Could you take the adjustable shelf for a bedroom chest? There are four in each, 6,000 a year.

The bay is 495 mm wide inside, but its front opening is only 475 mm, and the shelf has to go in and out through it after the chest is built. From the chest's front face, the front frame ends at 19 mm and the back panel starts at 461 mm.

Four 5 mm steel pins carry the shelf, two in each side wall, at 42 and 430 mm from the front face. They stick out 12 mm. Each has a collar 1.3 mm thick against the wall, and the shelf's end should keep the pin from working out.

The load is 441 N, spread evenly. Owners will move the shelf without tools.

With four pins at its corners the shelf spans both ways, so it's plywood, cut out on a router.

The size is 492 × 425 mm. That leaves 1.5 mm at each end, just more than the pin's collar, so a pin can't creep out. Tilted 20 degrees, the shelf measures 492 cos 20° + 15 sin 20° = 467 mm across and passes the 475 mm opening.

At 15 mm thick its middle sags about 1.3 mm under 441 N, taking 6 GPa for the plywood: 0.9 mm over the 481 mm between the pins' bearing points, plus 0.4 mm over the 388 mm from the front pins to the rear ones. A 12 mm board would sag 2.5 mm. Each pin carries 110 N on 10.5 mm of its length, about 2 MPa on the wood.

It simply rests on the pins, with no holes or fittings. The corners are rounded 3 mm.

The model, in FreeCAD:

```python
"""Shelf. Plywood, since it spans both ways between its four pins"""

import FreeCAD as App
import Part
from FreeCAD import Vector

CASE_W, CASE_D = 1140, 464
POST = 76
STILE_W = 38
SHELF_D = 425
PARTITION_T = 18
SHELF_T = 15
BACK_T = 3
PLAY = 1.5
INNER_X = CASE_W / 2 - POST
BACK_Y = CASE_D - BACK_T
PARTITION_X = (PARTITION_T - STILE_W) / 2
CORNER_R = 3

left = PARTITION_X + PARTITION_T / 2
shelf = Part.makeBox(
    INNER_X - left - 2 * PLAY,
    SHELF_D,
    SHELF_T,
    Vector(left + PLAY, BACK_Y - PLAY - SHELF_D, 0),
)
corners = [e for e in shelf.Edges if abs(e.tangentAt(e.FirstParameter).z) > 0.99]
shelf = shelf.makeFillet(CORNER_R, corners)

result = shelf
Part.show(result)
```
